A wheeled garden machine stands on two legs that slope outward below its deck, each at 63 degrees to the horizontal. Wheel load tries to spread them. Design the tie between them.

- It fastens to the legs' inner faces. Each leg has two 9 mm holes for M8 screws, 30 mm apart across the machine.
- Taking the front pair as datum, the rear pair lies 422.5 mm rearward and 96.2 mm lower, on the same centre line.
- Pull: about 650 N, if the front leg's upper end is taken as free to turn.
- Outdoors, wet grass and mud.
- 2,000 a year.

The tie is a single strip of 4 mm S235, laser cut, folded at both ends and powder coated. Folding gives each end a tab that lies flat on its leg, so nothing has to be welded on.

Because the rear holes are lower, the strip slopes 13.4 degrees and the two folds differ: 76.4 degrees in front and 49.6 at the rear. Both have a 4 mm inside radius, one thickness.

The strip is 54 mm wide, which leaves 12 mm from each hole's centre to the edge. The holes sit 21 mm from the fold's corner. There the pull bends the front tab with 650 x sin 76.4° x 21 = 13.3 N m. Across the holes 36 x 4 mm is left (96 mm³), so that is 138 MPa, under the 235 MPa yield. Plain tension is about 5 MPa through the holes.

The part in FreeCAD (millimetres):

```python
"""Brace. The origin is the sharp outer corner of the front fold, on the centre line, not the front holes.
x runs rearward along the strip, drawn level here; on the machine it falls 13.4 degrees toward the rear."""

from math import asin, cos, degrees, radians, sin, tan
import FreeCAD as App
import Part
from FreeCAD import Vector

PLATE = 4
M8_CLEAR = 9
BASE_T = 5
BASE_FRONT = -123
BASE_REAR = 164
LEG_ANGLE = 63
BRACE_W, BRACE_PITCH, BRACE_TAB = 54, 30, 21
BRACE_FRONT, BRACE_REAR = 105, 213  # its bolts, down each leg


def pair(pitch, y=0):
    return [(-pitch / 2, y), (pitch / 2, y)]


LEG_TILT = App.Placement(Vector(0, 0, 0), App.Rotation(Vector(1, 0, 0), -LEG_ANGLE))
# on the base: y down the leg, z out of it
FRONT_LEG = App.Placement(Vector(BASE_FRONT, 0, 0), App.Rotation(Vector(0, 0, 1), 90)) * LEG_TILT
REAR_LEG = App.Placement(Vector(BASE_REAR, 0, 0), App.Rotation(Vector(0, 0, 1), -90)) * LEG_TILT
BRACE_ENDS = [
    leg.multVec(Vector(0, bolts - BRACE_TAB, -BASE_T))
    for leg, bolts in ((FRONT_LEG, BRACE_FRONT), (REAR_LEG, BRACE_REAR))
]
BRACE_L = (BRACE_ENDS[1] - BRACE_ENDS[0]).Length
BRACE_SLOPE = degrees(asin((BRACE_ENDS[0].z - BRACE_ENDS[1].z) / BRACE_L))


def tab_plane(x, side, angle):
    """The outer face of a tab: origin at the sharp corner, y down the tab, z out of it."""
    a = radians(angle)
    across = Vector(0, side, 0)
    down = Vector(-side * cos(a), 0, -sin(a))
    out = Vector(-side * sin(a), 0, cos(a))
    return App.Placement(Vector(x, 0, 0), App.Rotation(across, down, out, "ZXY"))


def tab_end(plane, z):
    end = plane.multVec(Vector(0, BRACE_TAB + 12, z))
    return end.x, end.z


def fold_edges(shape, z):
    """The edges across the strip at height z."""
    return [e for e in shape.Edges if e.BoundBox.YLength > 1 and abs(e.CenterOfMass.z - z) < 1e-4]


angles = LEG_ANGLE + BRACE_SLOPE, LEG_ANGLE - BRACE_SLOPE
front, rear = [PLATE * tan(radians(angle / 2)) for angle in angles]
tabs = [tab_plane(0, 1, angles[0]), tab_plane(BRACE_L, -1, angles[1])]

# the folded strip, with sharp corners
profile = [
    Vector(x, -BRACE_W / 2, z)
    for x, z in [
        tab_end(tabs[0], 0),
        (0, 0),
        (BRACE_L, 0),
        tab_end(tabs[1], 0),
        tab_end(tabs[1], -PLATE),
        (BRACE_L - rear, -PLATE),
        (front, -PLATE),
        tab_end(tabs[0], -PLATE),
    ]
]
brace = Part.Face(Part.makePolygon(profile + profile[:1])).extrude(Vector(0, BRACE_W, 0))

# inside, then outside of the bends
brace = brace.makeFillet(PLATE, fold_edges(brace, -PLATE))
brace = brace.makeFillet(2 * PLATE, fold_edges(brace, 0))

for tab in tabs:
    out = tab.Rotation.multVec(Vector(0, 0, 1))
    bolts = [
        Part.makeCylinder(M8_CLEAR / 2, 4 * PLATE, tab.multVec(Vector(x, y, -2 * PLATE)), out)
        for x, y in pair(BRACE_PITCH, BRACE_TAB)
    ]
    for bolt in bolts:
        brace = brace.cut(bolt)

result = brace
Part.show(result)
```
